In a dancing toy, a yoke that rises and falls 6 mm must swing the left arm through 30°, yet the arm must yield either way, by up to 45°, with less than 2 N at its fingertips, 49 mm from the pivot. The part that links them sits round a 6.75 mm boss on the pivot axis, in a room of 4.7 mm radius and 4.4 mm length centred on y = 0 (y forward). It takes hold of the arm in a 0.92 mm hole, 8.9 mm outward and 1.3 mm below the axis when the arm is level, open toward the rear and ending at y 5.0, and of the yoke in a 1.05 mm wide level slot between y 3.2 and 5.9, from 10.1 to 12.7 mm inward from the axis. With the yoke at its lowest, the slot lies 3 mm below the axis and the arm must stand 20° above level. Indoor use, 200,000 a year.

One piece of wire can be both lever and overload guard: a torsion spring of 0.8 mm spring steel, shaped on a wire former. It has 3.1 turns of 8 mm mean diameter, right-handed.

The rate is E d⁴ / (64 D n) = 206,000 × 0.41 / (64 × 8 × 3.14) = 52 N mm per radian. At 45° that is 41 N mm, or 0.8 N at the fingertips, and the wire sees about 820 MPa, which spring wire bears.

Winding by 45° shrinks the coil's bore from 7.2 to about 6.9 mm, still clear of the 6.75 mm boss. Unwinding brings the outside to about 9.1 mm, within the 9.4 mm room.

Both ends bend forward in a 1.6 mm radius. The arm's end stops at y = 4.8, inside its hole. The yoke's end reaches 5.8, so it crosses almost the whole slot. The 11.6 mm lever turns 6 mm of lift into 30°: 2 × arcsin(3 / 11.6).

The part in FreeCAD (millimetres):

```python
"""Left arm spring, drawn as it lies when the arm is level."""

import math

import FreeCAD as App
import Part
from FreeCAD import Vector


def polar(radius, angle, y=0):
    """Point at a radius and an angle round the pivot, which lies along y."""
    a = math.radians(angle)
    return Vector(radius * math.cos(a), y, radius * math.sin(a))


ARM_RAISED = 20
THROW = 3
ARM_SWING = 15
LEVER = THROW / math.sin(math.radians(ARM_SWING))
LEVER_WIRE, COIL_R, COIL_PITCH, COIL_ANGLE, COIL_TOP = 0.8, 4, 0.9, 1130, 1.4
ANCHOR_LEG, HOOK_R, HOOK_TIPS = 8, 1.6, (4.8, 5.8)
COIL_END = 180 + ARM_SWING - ARM_RAISED - math.degrees(math.acos(COIL_R / LEVER))
COIL_FOOT = COIL_TOP - COIL_PITCH * COIL_ANGLE / 360
ANCHOR = polar(COIL_R, COIL_END - COIL_ANGLE, COIL_FOOT) + polar(ANCHOR_LEG, COIL_END - COIL_ANGLE - 90)
LEVER_TIP = polar(LEVER, 180 + ARM_SWING - ARM_RAISED, COIL_TOP)


def make_hook(start, corner, end):
    """Two straight legs with a square corner, rounded to HOOK_R."""
    u = (start - corner).normalize() * HOOK_R
    v = (end - corner).normalize() * HOOK_R
    middle = corner + (u + v) * (1 - math.sqrt(0.5))
    return [
        Part.LineSegment(start, corner + u).toShape(),
        Part.Arc(corner + u, middle, corner + v).toShape(),
        Part.LineSegment(corner + v, end).toShape(),
    ]


def make_right_arm_spring():
    """From a hook in the arm, three turns round the pivot's boss, to the hook that runs in the yoke."""
    turns = Part.makeHelix(COIL_PITCH, COIL_TOP - COIL_FOOT, COIL_R, 0, True)
    turns.Placement = App.Placement(
        Vector(0, COIL_TOP, 0),
        App.Rotation(Vector(1, 0, 0), 90) * App.Rotation(Vector(0, 0, 1), COIL_END),
    )
    coil_top, coil_foot = turns.Vertexes[0].Point, turns.Vertexes[-1].Point

    anchor_end = Vector(ANCHOR.x, HOOK_TIPS[0], ANCHOR.z)
    lever_end = Vector(LEVER_TIP.x, HOOK_TIPS[1], LEVER_TIP.z)
    path = Part.Wire(
        make_hook(lever_end, LEVER_TIP, coil_top)
        + turns.Edges
        + make_hook(coil_foot, ANCHOR, anchor_end)
    )
    profile = Part.Wire(Part.Circle(lever_end, Vector(0, -1, 0), LEVER_WIRE / 2).toShape())
    return path.makePipeShell([profile], True, True)


part = make_right_arm_spring()

result = part.mirror(Vector(0, 0, 0), Vector(1, 0, 0))
Part.show(result)
```
